Design a road wheel for a pocket toy car; 800,000 are needed yearly. Take the axle's centre line and the car's centre plane as datums.

The floor is 5.25 mm below the axle. The steel axle is 1.8 mm thick out to 12.0 mm, where a 45° shoulder takes it down to a 1.3 mm spigot. The spigot ends in a head 2.1 mm across and 0.4 mm high, with its underside at 14.6 mm, formed after the wheel is on. The chassis's axle housing, 4.2 mm across, ends at 11.8 mm; the wheel may touch it only near the hub. The body's wheel arch has a radius of 6.2 mm about the axle, and its flare reaches 16.5 mm.

Loads are 10 N from a child's hand and a 70 N outward pull. It runs dry, indoors, and should look like a sports car's wheel.

Floor height sets the diameter at 10.5 mm, 0.95 mm clear of the arch. The tread is 3.5 mm wide, from 12.2 to 15.7 mm, inside the flare.

The hub fills the 2.6 mm between shoulder and head, with a 1.4 mm bore and a matching 45° entry. The head sits in a recess 0.9 mm deep, so no metal stands out. A 70 N pull puts 36 MPa under the head, within what acetal bears. Acetal wears faster on the acetal chassis than on steel, but the contact is light: a 3.4 mm boss, 0.2 mm proud, is all that can touch.

It is injection moulded and parted at its back. A ring 1.5 mm deep is cored out there, so rim and hub are of similar thickness and sink less. The tread has 1° of draft. Five stepped pockets, up to 0.5 mm deep, suggest spokes without weakening the web.

The model, in CadQuery:

```python
"""Wheel. Z runs outward along the axle's centre line; z = 0 is the back of the tread, 12.2 mm from the car's centre plane."""

import math
import cadquery as cq

WHEEL_D = 10.5
WHEEL_W = 3.5
AXLE_D = 1.8
WHEEL_BORE = 1.4
RIM_R, DISH, SPOKES, POCKET_DEPTH, HUB_RECESS = 4.5, 0.2, 5, 0.5, (2.7, 1.1)
POCKET = ((2, -0.55), (4.1, -1.6), (4.1, 1.6), (2, 0.55))
POCKET_STEP = (2.9, 0.25)  # outside this radius a pocket is only so deep
HUB_D, HUB_OUT, WHEEL_CORE = 3.4, 0.2, (2.2, 4.1, 1.5)  # thrust boss; inner and outer radius and depth of the coring


def polygon(points):
    return cq.Sketch().polygon([*points, points[0]])


tread, (recess_d, recess_depth), (core_in, core_out, core_depth) = WHEEL_D / 2, HUB_RECESS, WHEEL_CORE
lean, face = math.tan(math.radians(1)), WHEEL_W - DISH

section = (
    polygon([(AXLE_D / 2, -HUB_OUT), (HUB_D / 2, -HUB_OUT), (HUB_D / 2, 0), (core_in, 0), (core_in + 0.05, core_depth), (core_out - 0.05, core_depth), (core_out, 0), (tread, 0),
             (tread - WHEEL_W * lean, WHEEL_W), (RIM_R + 0.1, WHEEL_W), (RIM_R, face), (recess_d / 2, face), (recess_d / 2 - 0.1, WHEEL_W - recess_depth),
             (WHEEL_BORE / 2, WHEEL_W - recess_depth), (WHEEL_BORE / 2, (AXLE_D - WHEEL_BORE) / 2 - HUB_OUT)])
    .vertices(cq.selectors.NearestToPointSelector((tread, WHEEL_W, 0)))
    .fillet(0.35)
    .reset()
    .vertices(cq.selectors.BoxSelector((core_in, core_depth - 0.1, -1), (core_out, core_depth + 0.1, 1)))
    .fillet(0.4)
    .reset()
)
wheel = cq.Workplane("XZ").placeSketch(section).revolve(360, (0, 0, 0), (0, 1, 0))

outline = polygon(POCKET).vertices().fillet(0.45).reset()
front = cq.Workplane("XY", origin=(0, 0, face))
shallow = front.placeSketch(outline).extrude(-POCKET_STEP[1])
deep = (
    front.placeSketch(outline).extrude(-POCKET_DEPTH)
    .intersect(cq.Workplane("XY", origin=(0, 0, face)).circle(POCKET_STEP[0]).extrude(-POCKET_DEPTH))
)
pocket = shallow.union(deep)
for i in range(SPOKES):
    wheel = wheel.cut(pocket.rotate((0, 0, 0), (0, 0, 1), 90 + i * 360 / SPOKES))

result = wheel
```
